Carbon brushes pick up welding current from a turning tube. Each slides in a channel of a brass block, and a coil spring presses it inward. This part closes the channel's outer end and backs the spring.

Datum: the channel's centre on the block's end face.

- Channel: 25 mm wide and 40 mm high, its upper side closed by another piece that stands flush with the block's end.
- M5 threads at 19 mm to the left and right.
- Spring: 22 mm outside, on the centre. It pushes with about 24 N and must not wander sideways.
- Brush and block are both live. No current may take the way through the spring, which would heat and go soft.
- The block's end face is 75 mm wide, reaching 25 mm to one side of the datum.
- A fitter removes the part to change the brush.
- Make 600 a year.

If the cap were metal, current could run from the brush through the spring and the cap into the block. Phenolic laminate breaks that path and bears the warmth of the brush gear.

The cap is 50 × 38 mm, routed from 6 mm sheet. Its width reaches 25 mm each way, as far as the block's nearer edge, and leaves 6 mm from the screws' centres to its ends. Its height stays 1 mm short of the channel at top and bottom, so it doesn't catch on the piece above.

A round pocket, 22.4 mm across and 2 mm deep, keeps the spring on centre. The 4 mm left behind it is plenty: 24 N over the 38 mm between the screws bends it with about 2 MPa.

Two 5.5 mm holes take the M5 screws. The outline, pocket and holes are all cut from one side, so the sheet is never turned over.

The part in CadQuery (millimetres):

```python
"""Brush cap. Of laminate, so that no current takes the way through the spring."""

import cadquery as cq

CLEAR = {3: 3.4, 4: 4.5, 5: 5.5, 6: 6.6, 8: 9, 10: 11, 12: 13.5}
BRUSH_CAP, BRUSH_CAP_T, BRUSH_CAP_POCKET, BRUSH_CAP_BOLTS = (50, 38), 6, 2, [(-19, 0), (19, 0)]  # M5 x 25 screws reach 19 past it, and catch while the spring, pressed in by 14, is still slack
SPRING_SEAT = 22.4


def bore(points, d, z0, z1):
    return cq.Workplane("XY", origin=(0, 0, min(z0, z1))).pushPoints(points).circle(d / 2).extrude(abs(z1 - z0))


def brush_cap():
    return rounded(BRUSH_CAP, 3, BRUSH_CAP_T)


def rounded(size, r, t):
    return cq.Workplane("XY").rect(*size).extrude(t).edges("|Z").fillet(r)


result = (
    brush_cap()
    .cut(bore([(0, 0)], SPRING_SEAT, 0, BRUSH_CAP_POCKET))
    .cut(bore(BRUSH_CAP_BOLTS, CLEAR[5], 0, BRUSH_CAP_T))
)
```
